Three-point lever at a robot's elbow. It passes the pull of one levelling rod on to another, and so keeps the wrist level. Datum: its pivot axis at the hub's mid-plane; x forward, z up, y outboard.

- Pivot: fixed Ø50 journal from y −30 to 27.5, with a Ø62 shoulder inboard for a seal.
- Rear rod: pivot at x −338, z 123; the rod's middle is at y 86.
- Front rod: pivot at x 427, z 347; the rod's middle is at y −64.
- Both rods have eyes 40 wide on Ø40 pins that turn in the link.
- Worst loads in an emergency stop: 15 kN in the rear rod, 9 kN in the front one, 1.75 kN·m about the pivot.
- It rides on the arm, so its mass costs shoulder torque.
- Greased pivots, wood dust; 600 a year.

Because the link rides at the end of the arm, I cast it in aluminium A356, treated to T6. A flat sand casting brings three bosses and their ribs in one piece.

In its own plane the load is mild. The 22 mm plate is over 250 mm deep at the hub, so 1.75 kN·m gives about 8 MPa. The rods' offset is harder: 15 kN at 86 mm tilts the link with 1.3 kN·m. A rib 53 deep therefore runs between the rod pivots. The hub is 80 wide, with two 50 × 80 × 20 tapered roller bearings set apart by an 18 mm rib.

Each rod pivot is a Ø104 boss, 62 wide, for a pair of 40 × 68 × 19 bearings. The rear one opens outboard and the front one inboard, each toward its rod. Aluminium grows more than steel when warm, so all bearing seats are bored 0.11% under size and the cups are shrunk in.

The model, in build123d:

```python
"""Elbow link. The origin is on its pivot axis, but in the robot's middle plane: the hub's mid-plane is at y = 192."""

import math
from collections import namedtuple
from functools import cache
from build123d import *

REAR_LEVER, FRONT_LEVER = (-338, 123), (427, 347)  # short sides of the two levelling parallelograms
DRAFT = 1.5
STOCK, OVERRUN = 4, 2  # on machined faces of castings, and how far the cutter passes their edge
LEAD = 1
CUP_UNDER = 0.0011  # share of the diameter by which a cup is shrunk into aluminium
TOOLING_HOLE = 9  # castings are screwed down through these for machining, and those in plain view are plugged
PITCH = {3: 0.5, 4: 0.7, 5: 0.8, 6: 1, 8: 1.25, 10: 1.5, 12: 1.75, 14: 2, 16: 2, 20: 2.5, 24: 3}
TAP_DRILL = {3: 2.5, 4: 3.3, 5: 4.2, 6: 5, 8: 6.8, 10: 8.5, 12: 10.2, 14: 12, 16: 14, 20: 17.5, 24: 21}
Ring = namedtuple("Ring", "bore d width cup", defaults=(0,))  # cup: the width of a tapered roller bearing's outer ring
PIVOT_BEARING, PIVOT_SEAL = Ring(40, 68, 19, 14.5), Ring(50, 68, 7)  # 32008
CIRCLIP, CIRCLIP_GROOVE = Ring(59, 71, 2.5), 2.65  # DIN 472 for a 68 bore, as it sits
WRIST_BEARING = Ring(50, 80, 20, 15.5)
WRIST_SEAL = Ring(62, 80, 8)
GREASE_GAP = 2  # added to the depth of the hub's inboard seat, for grease between bearing and seal
BOSS = 104
BOSS_WIDTH = 62
CAP_CIRCLE = 84
CONE_DEPTH = 12
PIVOT_CORE = 60
LINK_HUB_BOSS = 130
LINK_HUB_WIDTH = 80
LINK_HUB_FACE = 232
LINK_CAP_CIRCLE = 102
LINK_FACE = 214
LINK_REAR_FACE = 192


def up(x=0, y=0, z=0):
    return Pos(x, y, z)


def down(x=0, y=0, z=0):
    return Pos(x, y, z) * Rot(180, 0, 0)


def left(x=0, y=0, z=0):
    return Pos(x, y, z) * Rot(-90, 0, 0)


def right(x=0, y=0, z=0):
    return Pos(x, y, z) * Rot(90, 0, 0)


def ahead(x=0, y=0, z=0):
    return Plane((x, y, z), (0, 1, 0), (1, 0, 0)).location


def around(at, d, angles, start=0):
    """Places on a circle: so many, evenly spaced, or at the angles listed."""
    if isinstance(angles, int):
        angles = [start + k * 360 / angles for k in range(angles)]
    return [at * Rot(0, 0, a) * Pos(d / 2, 0) for a in angles]


def lifted(places, height):
    return [p * up(z=height) for p in places]


def tangents(circles):
    """For each circle (a, b, signed radius) of a loop, the outward normal of the line that leaves it."""
    normals = []
    for (a0, b0, r0), (a1, b1, r1) in zip(circles, circles[1:] + circles[:1]):
        turn = math.atan2(b1 - b0, a1 - a0) - math.acos((r0 - r1) / math.hypot(a1 - a0, b1 - b0))
        normals.append((math.cos(turn), math.sin(turn)))
    return normals


def circles_of(outline):
    """An outline lists corners (a, b, radius) and bosses (a, b, radius, "centre"); this gives the circles that its lines touch."""
    if len(outline) == 1:
        return [outline[0][:3]]
    if sum(p[0] * q[1] - q[0] * p[1] for p, q in zip(outline, outline[1:] + outline[:1])) < 0:
        outline = outline[::-1]
    normals, circles = tangents([(p[0], p[1], p[2] if len(p) > 3 else 0) for p in outline]), []
    for p, m, n in zip(outline, normals[-1:] + normals, normals):
        r = p[2] if len(p) > 3 else math.copysign(p[2], m[0] * n[1] - m[1] * n[0])
        back = 0 if len(p) > 3 else r / (1 + m[0] * n[0] + m[1] * n[1])
        circles.append((p[0] - back * (m[0] + n[0]), p[1] - back * (m[1] + n[1]), r))
    return circles


def contour(outline, level=0, along="z", inset=0):
    """The outline as lines and arcs, square to an axis: (x, y) across z, (x, z) across y, (y, z) across x."""
    def point(c, n):
        a, b = c[0] + c[2] * n[0], c[1] + c[2] * n[1]
        return Vector({"x": (level, a, b), "y": (a, level, b), "z": (a, b, level)}[along])

    circles = [(a, b, r - inset) for a, b, r in circles_of(list(outline))]
    if len(circles) == 1:
        axis = {"x": (1, 0, 0), "y": (0, 1, 0), "z": (0, 0, 1)}[along]
        return Wire.make_circle(circles[0][2], Plane(point(circles[0], (0, 0)), z_dir=axis))
    normals, edges = tangents(circles), []
    for c, following, m, n in zip(circles, circles[1:] + circles[:1], normals[-1:] + normals, normals):
        if c[2]:
            way = math.copysign(1, c[2])
            start = math.atan2(m[1], m[0])
            middle = start + way * (way * (math.atan2(n[1], n[0]) - start) % math.tau) / 2
            edges.append(Edge.make_three_point_arc(point(c, m), point(c, (math.cos(middle), math.sin(middle))), point(c, n)))
        edges.append(Edge.make_line(point(c, n), point(following, n)))
    return Wire(edges)


def disc(d, a=0, b=0):
    return [(a, b, d / 2, "centre")]


def stack(sections, along="z", edges=(0, 0)):
    """A ruled loft through (outline, level, inset) sections, with a radius round each end face."""
    solid = Solid.make_loft([contour(outline, level, along, inset) for outline, level, inset in sections], True)
    for radius, (_, level, _) in zip(edges, (sections[0], sections[-1])):
        if radius:
            rim = [e for e in solid.edges() if all(abs(tuple(e @ t)["xyz".index(along)] - level) < 1e-4 for t in (0, 0.5, 1))]
            solid = solid.fillet(radius, rim)
    return solid


def slab(outline, low, high, parting=None, edge=0, along="y"):
    """The outline extruded from low to high, with draft away from the parting if there is one."""
    edges = edge if isinstance(edge, tuple) else (edge, edge)
    if parting is None:
        return stack([(outline, low, 0), (outline, high, 0)], along, edges)
    widest = min(max(parting, low), high)
    return stack([(outline, level, abs(level - widest) * math.tan(math.radians(DRAFT))) for level in sorted({low, widest, high})], along, edges)


def drum(d, low, high, at=Pos(), edge=0, parting=None):
    return slab(disc(d), low, high, parting, edge, "z").moved(at)


def radial(radius, angle, z=0):
    """A place on a rim, facing outward."""
    return Rot(0, 0, angle) * ahead(radius, 0, z)


def spun(profile):
    """The (radius, z) profile revolved about z."""
    with BuildPart() as part:
        with BuildSketch(Plane.XZ):
            Polygon(*profile, align=None)
        revolve(axis=Axis.Z)
    return part.part.solid()


def ring(bore, d, low, high, lead=0):
    """Profile of a ring, or of a disc if there is no bore, with its outer edges chamfered."""
    outer = [(d / 2 - lead, low), (d / 2, low + lead), (d / 2, high - lead), (d / 2 - lead, high)] if lead else [(d / 2, low), (d / 2, high)]
    return [(bore / 2, low), *outer, (bore / 2, high)]


Facing = namedtuple("Facing", "name at size bore stock", defaults=(0, STOCK))  # size and bore: diameters, or outlines
Flank = namedtuple("Flank", "name at outline side hemmed", defaults=(None, False))
Bore = namedtuple("Bore", "name at d depth cored seat", defaults=(0, True))  # a seat is finished to size, with a lead-in
Groove = namedtuple("Groove", "name at d width")  # in a bore
Holes = namedtuple("Holes", "name places d depth thread sink reamed above countersink pointed", defaults=(None, None, False, 0, 0, False))


def tapped(name, places, m, length, through=False, above=0):
    """Threads so long, drilled three pitches deeper, or right through a wall of that length."""
    length += 2 * PITCH[m] * through
    return Holes(name, places, TAP_DRILL[m], length + (1.5 if through else 3) * PITCH[m], (m, length), above=above)


def vent_seat(places, wall):
    """An M6 thread for a relief valve, and a way on through the wall to the gap between the seal and the cup: old grease leaves here."""
    return [tapped("grease vent", places, 6, 8), Holes("vent way", lifted(places, -9), 3, wall - 7)]


def shrunk(bearing):
    return round(bearing.d * (1 - CUP_UNDER), 2)


def tooling(places, depth):
    return Holes("tooling holes", places, TOOLING_HOLE, depth, above=4)


def cutters(cut):
    if isinstance(cut, Flank):
        return [slab(cut.outline, 0, STOCK + 6, along="z").moved(cut.at)]
    if isinstance(cut, Facing):
        if isinstance(cut.size, list):
            return [stack([(cut.size, 0, -OVERRUN), (cut.size, cut.stock + 2, -OVERRUN)]).moved(cut.at)]
        return [spun(ring(cut.bore, cut.size, 0, cut.stock + 2)).moved(cut.at)]
    if isinstance(cut, Groove):
        return [drum(cut.d, -cut.width, 0, cut.at)]
    if isinstance(cut, Bore):
        mouth = [(cut.d / 2, -LEAD), (cut.d / 2 + LEAD, 0), (cut.d / 2 + LEAD, 0.5)] if cut.seat else [(cut.d / 2, 0.5)]
        return [spun([(0, -cut.depth), (cut.d / 2, -cut.depth), *mouth, (0, 0.5)]).moved(cut.at)]
    steps = [(cut.d - 0.2, cut.depth + 2)] * cut.reamed + [step for step in ((cut.d, cut.depth), cut.thread, cut.sink) if step]
    profile = [(0, -steps[0][1] - 0.3 * cut.d * cut.pointed)]
    for (d, depth), top in zip(steps, [-depth for _, depth in steps[1:]] + [cut.above + 0.5]):
        profile += [(d / 2, -depth), (d / 2, top)]
    if cut.countersink:
        profile[-1:] = [(cut.d / 2, (cut.d - cut.countersink) / 2), (cut.countersink / 2 + cut.above + 0.5, cut.above + 0.5)]
    hole = spun([*profile, (0, cut.above + 0.5)])
    return [hole.moved(place) for place in cut.places]


def machine(cuts):
    """Takes the faces, then the bores, then the holes out of the part that is being built."""
    for kind in ((Facing, Flank), Bore, Groove, Holes):
        solids = [solid for cut in cuts if isinstance(cut, kind) for solid in cutters(cut)]
        if solids:
            add(solids, mode=Mode.SUBTRACT)


def pivot_vent(at):
    """On the side of the boss that faces away from its link's own pivot."""
    return at * radial(BOSS / 2, 0 if at.position.X > 0 else 180, 11.5 - BOSS_WIDTH)


def pivot_housing(name, at, seat=shrunk(PIVOT_BEARING)):
    """A rod pivot's boss, from its cap's side: a pair of tapered roller bearings with a circlip between their cups, and a seal."""
    return [Facing(f"{name}, cap face", at, BOSS + 6, PIVOT_CORE - 6),
            Bore(f"{name}, bearing seat", at, seat, BOSS_WIDTH - 1, PIVOT_CORE),
            Groove(f"{name}, circlip groove", at * up(z=-CONE_DEPTH - PIVOT_BEARING.width), CIRCLIP.d, CIRCLIP_GROOVE),
            tapped(f"{name}, cap screws", around(at, CAP_CIRCLE, 4, 45), 6, 15),
            *vent_seat([pivot_vent(at)], (BOSS - PIVOT_BEARING.d) / 2)]


def pivot_core(at):
    return drum(PIVOT_CORE, -BOSS_WIDTH, 10, at).fuse(drum(PIVOT_SEAL.d + 4, -BOSS_WIDTH - STOCK, 2 - BOSS_WIDTH, at))


def seat_depth(bearing, seal):
    return seal.width + GREASE_GAP + bearing.width


LINK_PARTING = 200
LINK_HUB, LINK_FRONT, LINK_REAR = left(y=LINK_HUB_FACE), left(FRONT_LEVER[0], LINK_FACE, FRONT_LEVER[1]), right(REAR_LEVER[0], LINK_REAR_FACE, REAR_LEVER[1])
LINK_HUB_BACK, LINK_HUB_CORE = LINK_HUB * down(z=-LINK_HUB_WIDTH), 72
LINK_SEATS = (CONE_DEPTH + WRIST_BEARING.width, seat_depth(WRIST_BEARING, WRIST_SEAL))  # two 32010, back to back on a rib, take the rods' tilting moment
LINK_VENT = LINK_HUB_BACK * radial(LINK_HUB_BOSS / 2, 0, -12)
LINK_TOOLING = [left(x, 206, z) for x, z in ((-90, 120), (60, 130), (230, 240))]
LINK_CUTS = [tooling(LINK_TOOLING, 28),
             Facing("rear boss, seal face", LINK_REAR * down(z=-BOSS_WIDTH), BOSS + 6, PIVOT_CORE - 6),
             *(cut for at, depth in zip((LINK_HUB, LINK_HUB_BACK), LINK_SEATS) for cut in (
                 Facing("hub face", at, LINK_HUB_BOSS + 6, LINK_HUB_CORE - 6), Bore("hub bearing seat", at, shrunk(WRIST_BEARING), depth, LINK_HUB_CORE))),
             tapped("hub cap screws", around(LINK_HUB, LINK_CAP_CIRCLE, 4, 45), 6, 15),
             *vent_seat([LINK_VENT], (LINK_HUB_BOSS - WRIST_BEARING.d) / 2),
             *pivot_housing("front boss", LINK_FRONT), *pivot_housing("rear boss", LINK_REAR)]


@cache
def link_skin():
    front, rear = (*FRONT_LEVER, 44, "centre"), (*REAR_LEVER, 44, "centre")
    with BuildPart() as skin:
        add(slab([front, rear, (-232, 28, 40), (-108, 16, 50), (0, 0, 62, "centre")], 184, 206, LINK_PARTING, 4))
        add(slab([(386, 381, 10), (-305, 181, 10), (-291, 135, 10), (400, 335, 10)], 160, LINK_FACE - 1, LINK_PARTING, 7))  # rib
        add(slab([(30, -32, 12, "centre"), (FRONT_LEVER[0] + 12, FRONT_LEVER[1] - 30, 12, "centre")], 178, LINK_FACE - 2, LINK_PARTING, 4))  # bead along its lower edge
        add(stack([([(*REAR_LEVER, 38, "centre"), (-228, 35, 30), (-130, 26, 10), (-130, 220, 10)], 202, 0),
                   ([(*REAR_LEVER, 35, "centre"), (-258, 60, 30), (-222, 52, 10), (-222, 190, 10)], 246, 0)], "y"))  # jog
        add(slab(disc(BOSS + 14, *REAR_LEVER), 140, LINK_REAR_FACE - STOCK, 140), mode=Mode.SUBTRACT)
        add(slab(disc(LINK_HUB_BOSS), LINK_HUB_FACE - LINK_HUB_WIDTH - STOCK, LINK_HUB_FACE + STOCK, LINK_PARTING))
        add(slab(disc(BOSS, *FRONT_LEVER), LINK_FACE - BOSS_WIDTH, LINK_FACE + STOCK, LINK_PARTING, (3, 0)))
        add(slab(disc(BOSS, *REAR_LEVER), LINK_REAR_FACE - STOCK, LINK_REAR_FACE + BOSS_WIDTH + STOCK, LINK_PARTING))
    return skin.part


def link_rooms():
    return [drum(LINK_HUB_CORE, -LINK_HUB_WIDTH - 10, 10, LINK_HUB), pivot_core(LINK_FRONT), pivot_core(LINK_REAR)]


def point(frame, x=0, y=0, z=0):
    return [round(v, 3) for v in (frame * Pos(x, y, z)).position]


with BuildPart() as link:
    add(link_skin())
    add(link_rooms(), mode=Mode.SUBTRACT)
    machine(LINK_CUTS)

result = link.part
```
